Each leg of a 42 kg table machine stands on a levelling foot, and this block joins the foot to the leg. The leg is a 12 mm plate with two countersunk holes for M5 x 20 screws, 18 mm apart on a level line.

Measure from the plate's inner face and from the block's underside, which is 8.5 mm below those holes. The foot's M8 stud stands upright 8 mm from the plate, midway between the holes. It must screw up and down by 32 mm: right in, its tip is 53 mm above the underside, and it must pass freely. A casing tab 1.5 mm thick lies against the underside, with a hole for an M4 x 10 screw 34 mm from the plate. A floor pan lies 26.5 mm above the underside; over the block it comes no nearer to the plate than 31 mm, so the stud rises past its edge.

If the machine rocks on two feet while someone leans on it, one foot takes 250 N. Four per machine, 800 a year.

With the foot right out, the stud's tip is still 53 - 32 = 21 mm above the underside. A block 26 mm high therefore always keeps 21 mm of M8 thread engaged, and clears the pan by 0.5 mm. The thread goes right through, so the stud can rise above the block.

The foot pushes up 8 mm from the plate, which presses the block's top edge against the leg and pulls at the M5 screws: 250 x 8 / 17.5 = 114 N for the pair. That is light work for aluminium 6061-T6.

At 40 mm long, the block reaches 6 mm past the tab's M4 screw. Its 30 mm width leaves 6 mm outside each M5 centre. The M4 and M5 threads are blind, 10 mm deep.

The outline is a plain 40 x 30 mm bar, so each block is a 26 mm slice, sawn, drilled and tapped.

The part in CadQuery (millimetres):

```python
"""Foot block."""

import cadquery as cq

PITCH = {2.5: 0.45, 3: 0.5, 4: 0.7, 5: 0.8, 6: 1, 8: 1.25}  # ISO coarse threads
SHEET = 1.5
LENGTH = 650
FOOT_H = 20
SKIN, PLATE = 3, 12
OUTER = LENGTH / 2 - SKIN
INNER = OUTER - PLATE
FOOT_X = 302
BLOCK_L, BLOCK_W, BLOCK_H, BLOCK_PITCH, BLOCK_SCREW_Z, TAB_SCREW_X = 40, 30, 26, 18, 30, 276
EDGE_THREAD = 10


def tapped(body, plane, points, size, depth):
    """A blind thread, drilled three pitches deeper."""
    for diameter, deep in ((size, depth), (size - PITCH[size], depth + 3 * PITCH[size])):
        body = body.copyWorkplane(cq.Workplane(plane)).pushPoints(points).hole(diameter, deep)
    return body


block = (
    cq.Workplane("XY", origin=(-BLOCK_L, 0, 0))
    .box(BLOCK_L, BLOCK_W, BLOCK_H, centered=(False, True, False))
    .faces(">Z")
    .workplane(origin=(FOOT_X - INNER, 0, 0))
    .hole(8)
)

underside = cq.Plane(origin=(TAB_SCREW_X - INNER, 0, 0), xDir=(1, 0, 0), normal=(0, 0, -1))
block = tapped(block, underside, [(0, 0)], 4, EDGE_THREAD)

end = cq.Plane(origin=(0, 0, BLOCK_SCREW_Z - FOOT_H - SHEET), xDir=(0, 1, 0), normal=(1, 0, 0))
block = tapped(block, end, [(k * BLOCK_PITCH / 2, 0) for k in (-1, 1)], 5, EDGE_THREAD)

result = block
```
